An oxygen cylinder, 111 mm across and 5.5 kg, stands in a cup behind our crash cart. It needs a rest higher up that keeps it from swaying, together with a bought hook-and-loop strap 25 mm wide and 600 long.

The rest goes on an aluminium rail, 30 mm high, about 415 mm above the cylinder's foot. Datum: the rail's outer face, at its mid-height and in line with the cylinder. Two 4.2 mm tapping screws go in at 12 mm to each side. The cylinder's axis stands 65 mm out, and the cup lets it move by some 5 mm. Turning or stopping hard pushes the cylinder sideways with up to 30 N at this height. Nurses change cylinders in a hurry, so nothing should need lining up. 3,000 a year.

A vee centres a round cylinder by itself when the strap is drawn tight, so I bend one from a strip: 2 mm S355MC steel, 45 mm high, laser-cut with two bends and powder coated.

The flat back is 44 mm wide between the bends and holds the two screws. The wings stand at 55 degrees and are 52 mm long. A 111 mm cylinder touches them 42 mm along, with its axis 68 mm from the rail. That is 3 mm further out than in the cup, within its play, and keeps the cylinder about 10 mm clear of the back plate and 7 mm clear of its screw heads.

The strap threads through a slot in each wing, 5 x 27 mm, close to the bend. The slots are the weak section, with 18 mm of steel left. With the strap only just tight, 30 N sideways puts 37 N on one wing, 34 mm from there: about 105 MPa, below the 140 MPa at which soft DC01 may start to yield. But a firm hand draws the strap with some 50 N. That presses the cylinder on each wing with 86 N, while the strap holds the wing's end back with 23 N, 44 mm from the weak section. 30 N sideways then adds 18 N to one wing: (86 x 34 - 23 x 44 + 18 x 34) / 12 mm³ is about 210 MPa. DC01 is too soft for that, so the saddle is cut from 2 mm S355MC, which yields at 355 MPa and still takes the 2 mm bends. I order it pickled, since powder doesn't hold on the scale of hot-rolled sheet. A hard blow on the cylinder would bend a wing.

The wings end 44 mm out from the rail, where hands reach for the strap, and square corners of 2 mm sheet could cut them. So the four corners are rounded to 8 mm, which leaves 29 mm of straight edge for the strap, and all edges are deburred.

The part in FreeCAD (millimetres):

```python
"""Cylinder saddle. The strap draws the cylinder into this vee.

It lies on its back: z = 0 is the face on the rail, z points away from the rail, and y runs along the cylinder.
"""

from math import cos, radians, sin, tan
import FreeCAD as App
import Part
from FreeCAD import Vector

SHEET = 2  # S355MC; DC01 could yield at the slots
BEND_R = 2
SIDES = (-1, 1)
CUP_FIX = 12
SADDLE_X = 22
SADDLE_H = 45
SADDLE_WING = 52
SADDLE_ANGLE = 55
SADDLE_SLOT = 11
TIP_R = 8  # corners of the wings' ends, where hands reach for the strap
CINCH_W = 25


def on_wing(along, out=0):
    """A point (x, z) so far along the saddle's wing, and so far outside its middle."""
    c, s = cos(radians(SADDLE_ANGLE)), sin(radians(SADDLE_ANGLE))
    return SADDLE_X + along * c + out * s, SHEET / 2 + along * s - out * c


def both_ways(*points):
    return [(-x, z) for x, z in points[::-1]] + list(points)


def bend_edges(shape, z):
    """The edges along y at height z."""
    return [
        e
        for e in shape.Edges
        if all(abs(v.Z - z) < 1e-6 for v in e.Vertexes)
        and abs(e.Vertexes[0].X - e.Vertexes[-1].X) < 1e-6
    ]


# The sheet's two skins meet their wings a little either side of SADDLE_X
miter = SHEET / 2 * tan(radians(SADDLE_ANGLE / 2))
outside = both_ways((SADDLE_X + miter, 0), on_wing(SADDLE_WING, SHEET / 2))
inside = both_ways((SADDLE_X - miter, SHEET), on_wing(SADDLE_WING, -SHEET / 2))

points = [Vector(x, -SADDLE_H / 2, z) for x, z in outside + inside[::-1]]
profile = Part.Face(Part.makePolygon(points + points[:1]))
saddle = profile.extrude(Vector(0, SADDLE_H, 0))
saddle = saddle.makeFillet(BEND_R, bend_edges(saddle, SHEET))
saddle = saddle.makeFillet(BEND_R + SHEET, bend_edges(saddle, 0))
tips = [e for e in saddle.Edges if abs(e.Length - SHEET) < 1e-6]
saddle = saddle.makeFillet(TIP_R, tips)  # both wings' ends

x, z = on_wing(SADDLE_SLOT)
for s in SIDES:
    slot = Part.makeBox(
        5, CINCH_W + 2, 2 * SHEET, Vector(-5 / 2, -(CINCH_W + 2) / 2, -SHEET)
    )
    slot.rotate(Vector(0, 0, 0), Vector(0, 1, 0), -s * SADDLE_ANGLE)
    slot.translate(Vector(s * x, 0, z))
    saddle = saddle.cut(slot)

holes = [Part.makeCylinder(2.25, SHEET, Vector(s * CUP_FIX, 0, 0)) for s in SIDES]

result = saddle.cut(holes)
Part.show(result)
```
